Rollers of a bag palletizer's lift and slides run in steel channels. This part ends their travel by holding a rubber buffer in the roller's path.

- Channel: 63 mm wide, 40 mm deep, 5 mm walls, so 53 mm clear between flanges.
- One M10 bolt crosses both flanges, 25 mm from the outer face of the channel's back.
- The moving frame passes 50 mm from that same face.
- Buffer: 40 mm diameter, 30 mm long, M8 × 23 stud, pointing along the channel. Some places need one at each end.
- The roller is 52 mm in diameter; its tread lies 12 to 32 mm from the channel's outer back face.
- The buffer must be free to bulge.
- Worst push: 10 kN along the channel.
- 420 a year.

The rubber should be squeezed end-on, so the block fills the channel and the buffer screws into its end. I saw it from 80 × 40 mm S235 flat bar, 52.5 ± 0.2 mm long. At 53 mm it would have no play in the 53 mm channel, and a block sawn slightly long wouldn't go in. The bolt gets a lock nut run up only until snug, because hard tightening would bend the flanges across the gap of up to 0.7 mm.

An 11 mm cross hole takes the M10 bolt. At 10 kN each 5 mm flange bears 5,000 / (10 × 5) = 100 MPa, which mild steel stands.

The bar's two narrow faces point along the channel, and both are tapped M8, 28 mm deep for the 23 mm stud. One block thus serves either direction, or both. The tapped holes stop 12 mm from the middle and leave 6.5 mm of steel beside the bolt hole.

They sit 2 mm off centre, away from the channel's back. On centre, the 40 mm buffer would touch the back and rub as it bulged. The offset leaves it 2 mm there and 3 mm to the moving frame; under a hard push it can still touch, which is to be tested. The block ends 45 mm from the outer face, 5 mm clear of the moving frame. Zinc plating keeps the threads usable.

The model, in build123d:

```python
"""Stop block."""

import functools
from build123d import *

SIDES = (-1, 1)


def channel(w, h, wall):
    return {"type": "channel", "w": w, "h": h, "wall": wall}


TRACK = channel(63, 40, 5)  # cold drawn, as for mast rollers
STOP_BAR = {"type": "rect", "w": 80, "h": 40}
CLEAR = {5: 5.5, 6: 6.6, 8: 9, 10: 11, 12: 13.5, 14: 15.5, 16: 17.5, 20: 21}
BUFFER_STUD = 23
STOP_PLAY = 0.5  # between the track's flanges; the block is sawn to within 0.2
STOP_L = TRACK["w"] - 2 * TRACK["wall"] - STOP_PLAY
BUFFER_OFFSET = 2
PIECES = {}


def listed(title, **entry):
    def enter(make):
        make = functools.cache(make)
        make.title = title or make.__name__[5:].replace("_", " ").capitalize()
        PIECES[make.title] = entry if "bought" in entry else {"folder": make.__name__[5:], **entry}
        return make
    return enter


def made(finish, material="mild steel S235"):
    return listed(None, material=material, finish=finish)


def disc(d, z0, z1, points=((0, 0),), plane=Plane.XY, mode=Mode.ADD):
    with Locations(*[plane.location * Pos(x, y, (z0 + z1) / 2) for x, y in points]):
        Cylinder(d / 2, abs(z1 - z0), mode=mode)


def hole(d, z0, z1, points=((0, 0),), plane=Plane.XY):
    disc(d, z0, z1, points, plane, Mode.SUBTRACT)


def stock(section, z0, z1):
    """A length of tube, bar, channel or angle along Z."""
    kind, w, h, wall = (section.get(k) for k in ("type", "w", "h", "wall"))
    with BuildSketch(Plane.XY.offset(z0)) as outline:
        if kind in ("round", "tube"):
            Circle(section["d"] / 2)
            if wall:
                Circle(section["d"] / 2 - wall, mode=Mode.SUBTRACT)
        elif kind == "box":
            RectangleRounded(w, h, section["r"])
            RectangleRounded(w - 2 * wall, h - 2 * wall, section["r"] - wall, mode=Mode.SUBTRACT)
        elif kind == "rect":
            Rectangle(w, h)
        else:
            corner = (Align.MIN if kind == "angle" else Align.CENTER, Align.MIN)
            Rectangle(w, h, align=corner)
            with Locations((wall if kind == "angle" else 0, wall)):
                Rectangle(w if kind == "angle" else w - 2 * wall, h, align=corner, mode=Mode.SUBTRACT)
    extrude(outline.sketch, z1 - z0)


@made("zinc steel")
def make_stop_block():
    """Takes a buffer at either end, so that the rubber works in compression.

    The origin is the middle of the block, on the bolt's axis, 25 mm from the outer face of the channel's back.
    X runs along the channel, Y away from its back and Z along the bolt.
    """
    with BuildPart() as p:
        stock(STOP_BAR, -STOP_L / 2, STOP_L / 2)
        hole(CLEAR[10], -STOP_L, STOP_L)
        for i in SIDES:
            hole(8, i * (STOP_BAR["w"] / 2 - BUFFER_STUD - 5), i * STOP_BAR["w"], [(BUFFER_OFFSET, 0)], Plane.YZ)
    return p.part


result = make_stop_block()
```
